This part closes the far end of a screw-driven linear axis and supports the end of the screw. Datum: the end face of the axis body; y from its middle, z up from its underside.

- Body: aluminium channel, ±51 wide, with M4 threads in its end at y = ±46, z = 6 and 33.
- Bearing: 10 x 26 x 8 mm, axis at z = 48, starting at the datum face. It must be free to move 0.5 mm lengthwise as the screw warms.
- The screw's end and its 14 mm retaining ring reach 10.4 mm past the datum.
- Cover: rests on the part at z = 73, with screw holes at y = ±18. Its inner sides are at y = ±40 from z = 59 up.
- End cap: closed aluminium sheet, 3 mm, flat on the part's outer face. The four M4 screws hold cap and part together, and the axis's screw must not touch the cap.
- Carriage: must be stopped softly at y = ±35.5, z = 37 and 49, by up to 1,070 N in all.
- The screw's line comes from the other end, so this end must adapt to it.
- 200 a year.

Bearing, bumpers and cover all meet here, so the part is one milled block of 6061-T6. Outline and bearing seat are cut in one set-up; then it is turned over and faced. The two M3 threads in its top take a third clamping.

It is 11 mm thick, just more than the 10.4 mm that the screw reaches. With the 0.5 mm of float taken up the screw reaches 10.9 mm, 0.1 mm short of the end cap. That is too little: with ordinary tolerances of ±0.2 mm on each, the screw can reach 11.1 mm and the block be only 10.8 mm thick. The block must become 11.5 mm thick, with the M3 threads kept 5.5 mm from the datum; then at least 11.3 - 11.1 = 0.2 mm stays free. The 26 mm seat is 8.5 mm deep for an 8 mm bearing, which gives the 0.5 mm of float. Behind it a 22 mm bore leaves a lip and lets the retaining ring turn freely.

There are no dowels. The four screw holes are 4.5 mm for M4, so the block finds its place on the bearing and is tightened with the carriage run up to it.

Four through threads M4 take rubber bumpers, about 270 N each. Above z = 53 the block narrows to ±39.5, 0.5 mm inside the cover, which is screwed into two M3 threads in its top.

CAD program (CadQuery, mm):

```python
"""Wide end block."""

import cadquery as cq

PITCH = {3: 0.5}
CORE = {3: 2.5}
CLEAR = {4: 4.5}
THREAD_DEPTH = {3: 8}
LEAD_IN = 0.5

half, shoulder, top = 51, 53, 76
cover_half, cover_flat, cover_edge = 42, 27, 72
end, end_m = 14, 4
end_holes = ((46, 6), (46, 33))
cover_screw = (80, 18)
axis = 48
bumper = (35.5, (37, 49))
floating = (10, 26, 8)
COVER_T = 3
END_CAP = 3


def mirrored(half):
    return list(half) + [(-a, b) for a, b in reversed(half)]


root, t = cover_half - 2.5, end - END_CAP
under_cover = mirrored([
    (half, 0),
    (half, shoulder),
    (root, shoulder),
    (root, cover_edge - 2.5),
    (cover_flat - 1, top - COVER_T),
])
end_screws = [(k * y, z) for y, z in end_holes for k in (-1, 1)]
bumpers = [(k * bumper[0], z) for z in bumper[1] for k in (-1, 1)]
cover_screws = [(0, -cover_screw[1]), (0, cover_screw[1])]

p = (
    cq.Workplane("YZ")
    .polyline(under_cover)
    .close()
    .extrude(t)
    .edges("|X")
    .edges(cq.selectors.BoxSelector((-1, -root - 1, shoulder - 1), (t + 1, root + 1, shoulder + 1)))
    .fillet(4.5)
)

# the bearing floats by 0.5
p = (
    p.copyWorkplane(cq.Workplane("YZ"))
    .moveTo(0, axis)
    .circle(floating[1] / 2)
    .cutBlind(floating[2] + 0.5)
    .faces("<X")
    .edges("%CIRCLE")
    .edges(cq.selectors.RadiusNthSelector(-1))
    .chamfer(LEAD_IN)
)

p = (
    p.copyWorkplane(cq.Workplane("YZ"))
    .moveTo(0, axis)
    .circle((floating[1] - 4) / 2)
    .cutBlind(t)
    .pushPoints(end_screws)
    .circle(CLEAR[end_m] / 2)
    .cutBlind(t)
    .pushPoints(bumpers)
    .circle(4 / 2)
    .cutBlind(t)
)

p = (
    p.copyWorkplane(cq.Workplane("XY", origin=(t / 2, 0, top - COVER_T)))
    .pushPoints(cover_screws)
    .circle(3 / 2)
    .cutBlind(-THREAD_DEPTH[3])
    .pushPoints(cover_screws)
    .circle(CORE[3] / 2)
    .cutBlind(-(THREAD_DEPTH[3] + 2 * PITCH[3]))
)

result = p
```
